This ring ties the motor, strain wave gear and output bearing of a leg robot's joint to a printed arm. Heights z start at the output hub's leg-side face; angles start square to the arm.
- Bearing outer ring: 61 mm outside, 56.6 inside, z 11 to 16. Parts turning inside reach 54.4 mm diameter.
- Retainer below: top face z 10, with a rim of 60.96 mm outside and 57 inside that enters the seat up to the bearing at z 11; six M2 x 5 screws through 2 mm, on a 65.5 mm circle from 30°.
- Arm: face z 15, bore 70.4 mm, six M3 on 79 mm from 0°. Pockets at 90, 210, 270 and 330°; wires rise at 270°. Surrounding cover: 93 mm inside.
- Stop pin: 6 mm, radius 39.5 mm, at 30, 50, 130 or 150° depending on the joint.
- Gear flange above: z 30, six M3 on 64 mm from 0°, tips at z 25.5; O-ring 57.3 x 1. Motor register: 70 mm, down to z 27.5.
- 17 N m torque, 10.5 N m tilt.
- Low mass; 200 a year.

The bearing seat and the motor's register must share one axis, so both are turned in one chucking, from 6061-T6 tube. The seat is 61 mm. The bore above it is 57 mm, so its shoulder presses only the bearing's outer ring and clears the turning parts. The lower face stands at z 10.15, which leaves the retainer 0.15 mm to clamp the bearing before it touches the housing.

A flange of 88 x 2 mm sits on the arm. It has all four stop pin holes, so one housing serves every joint. Four scallops lie over the arm's pockets; the one at 270° passes the wires.

Above the flange the main load is torque, so the wall is necked to 1.2 mm. Its shear is 17,000 / (2π x 29.1² x 1.2) = 2.7 MPa. The rim widens again to 69.99 mm for the register and gives the M3 screws 4.5 mm of thread. Slots between them save mass. A rebate 0.8 mm deep squeezes the O-ring.

The part in CadQuery (millimetres):

```python
"""Gear housing."""

import math
import cadquery as cq

RIGHT, LEFT = 1, -1
SIDES = (RIGHT, LEFT)
HIP_RANGE, KNEE_RANGE = (-30, 110), (0, 120)  # flexion from stop to stop
COVER_Z = 15
GEAR_D = 70
GEAR_PCD = 64
GEAR_SCREWS = 6
REGISTER_PLAY = 0.01  # H7/h6, turned in one chucking with the bearing seats
REGISTER_D = GEAR_D - REGISTER_PLAY
SPLINE_Z = 9
HAT_L = 23.5
HAT_FLANGE_T = 2.5
HAT_TOP = SPLINE_Z + HAT_L
HAT_Z = HAT_TOP - HAT_FLANGE_T
M3_CLEAR = 3.4
ROLLER_OD = 61
ROLLER_Z = 11
ROLLER_W = 5
ROLLER_TOP = ROLLER_Z + ROLLER_W
RETAINER_TOP = 10
RETAINER_PCD = 65.5
RETAINER_SCREWS = 6
RETAINER_ANGLE = 30
HOUSING_Z, HOUSING_BORE = RETAINER_TOP + 0.15, 57  # the retainer stays clear of the housing, so it presses the narrowest outer ring too
NECK_D, NECK_Z, NECK_TOP, NECK_FOOT_D = 59.4, 18, 25.5, 63
RIM_SLOT_R, RIM_SLOT_HALF, RIM_SLOT_W, RIM_SLOT_ANGLES = 32.4, 21, 3, range(30, 360, 360 // GEAR_SCREWS)
MOUNT_D, MOUNT_T, MOUNT_PCD, MOUNT_SCREWS = 88, 2, 79, 6
SCALLOP_R, SCALLOP_HALF, SCALLOP_W, SCALLOP_ANGLES = 40.5, 13, 10, (90, 210, 270, 330)
O_RING_DEPTH = 0.8
LARGE_O_RING = 57.3
RETAINER_TAP = (3.7, 4.4)
STOP_PIN_D = 6
HIP_STOPS, KNEE_STOPS = {side: 90 + side * sum(HIP_RANGE) / 2 for side in SIDES}, {side: 90 - side * sum(KNEE_RANGE) / 2 for side in SIDES}
STOP_ANGLES = [*HIP_STOPS.values(), *KNEE_STOPS.values()]
GEAR_HOUSING = [(ROLLER_OD, HOUSING_Z, 0.3), (REGISTER_D, HOUSING_Z, 0.3), (REGISTER_D, COVER_Z), (MOUNT_D, COVER_Z, 0.3), (MOUNT_D, COVER_Z + MOUNT_T), (NECK_FOOT_D, COVER_Z + MOUNT_T),
                (NECK_FOOT_D, NECK_Z), (NECK_D, NECK_Z), (NECK_D, NECK_TOP), (REGISTER_D, NECK_TOP), (REGISTER_D, HAT_Z, 0.3), (LARGE_O_RING + 2.3, HAT_Z),
                (LARGE_O_RING + 2.3, HAT_Z - O_RING_DEPTH), (HOUSING_BORE, HAT_Z - O_RING_DEPTH), (HOUSING_BORE, ROLLER_TOP), (ROLLER_OD, ROLLER_TOP)]
TAP_DRILL = {2: 1.6, 2.5: 2.05, 3: 2.5}


def polar(r, angle):
    return (r * math.cos(math.radians(angle)), r * math.sin(math.radians(angle)))


def chamfered(section):
    """The corners of a turned section as (radius, height); a chamfered corner gives two."""
    points = [cq.Vector(row[0] / 2, row[1]) for row in section]
    corners = []
    for k, (row, point) in enumerate(zip(section, points)):
        cut = [point + (other - point).normalized() * row[2] for other in (points[k - 1], points[(k + 1) % len(points)])] if len(row) > 2 else [point]
        corners.extend((p.x, p.y) for p in cut)
    return corners


def arc_slots(radius, half_angle, wide, z, angles, depth):
    inner, outer = radius - wide / 2, radius + wide / 2
    slots = cq.Workplane("XY", origin=(0, 0, z))
    for angle in angles:
        start, end = angle - half_angle, angle + half_angle
        (sx, sy), (ex, ey) = polar(radius, start), polar(radius, end)
        (sdx, sdy), (edx, edy) = polar(wide / 2, start - 90), polar(wide / 2, end + 90)
        slots = (
            slots.moveTo(*polar(outer, start))
            .threePointArc(polar(outer, angle), polar(outer, end))
            .threePointArc((ex + edx, ey + edy), polar(inner, end))
            .threePointArc(polar(inner, angle), polar(inner, start))
            .threePointArc((sx + sdx, sy + sdy), polar(outer, start))
            .close()
        )
    return slots.extrude(depth)


housing = cq.Workplane("XZ").polyline(chamfered(GEAR_HOUSING)).close().revolve(360, (0, 0, 0), (0, 1, 0))
housing = housing.cut(arc_slots(SCALLOP_R, SCALLOP_HALF, SCALLOP_W, COVER_Z, SCALLOP_ANGLES, MOUNT_T))
housing = housing.cut(arc_slots(RIM_SLOT_R, RIM_SLOT_HALF, RIM_SLOT_W, NECK_TOP, RIM_SLOT_ANGLES, HAT_Z - NECK_TOP))

flange = cq.Workplane("XY", origin=(0, 0, COVER_Z))
housing = housing.cut(flange.polarArray(MOUNT_PCD / 2, 0, 360, MOUNT_SCREWS).circle(M3_CLEAR / 2).extrude(MOUNT_T))
housing = housing.cut(flange.pushPoints([polar(MOUNT_PCD / 2, angle) for angle in STOP_ANGLES]).circle(STOP_PIN_D / 2).extrude(MOUNT_T))

rim = cq.Workplane("XY", origin=(0, 0, NECK_TOP))
housing = housing.cut(rim.polarArray(GEAR_PCD / 2, 0, 360, GEAR_SCREWS).circle(1.5).extrude(HAT_Z - NECK_TOP))

floor = cq.Workplane("XY", origin=(0, 0, HOUSING_Z))
for size, depth in zip((2, TAP_DRILL[2]), RETAINER_TAP):
    housing = housing.cut(floor.polarArray(RETAINER_PCD / 2, RETAINER_ANGLE, 360, RETAINER_SCREWS).circle(size / 2).extrude(depth))

result = housing
```
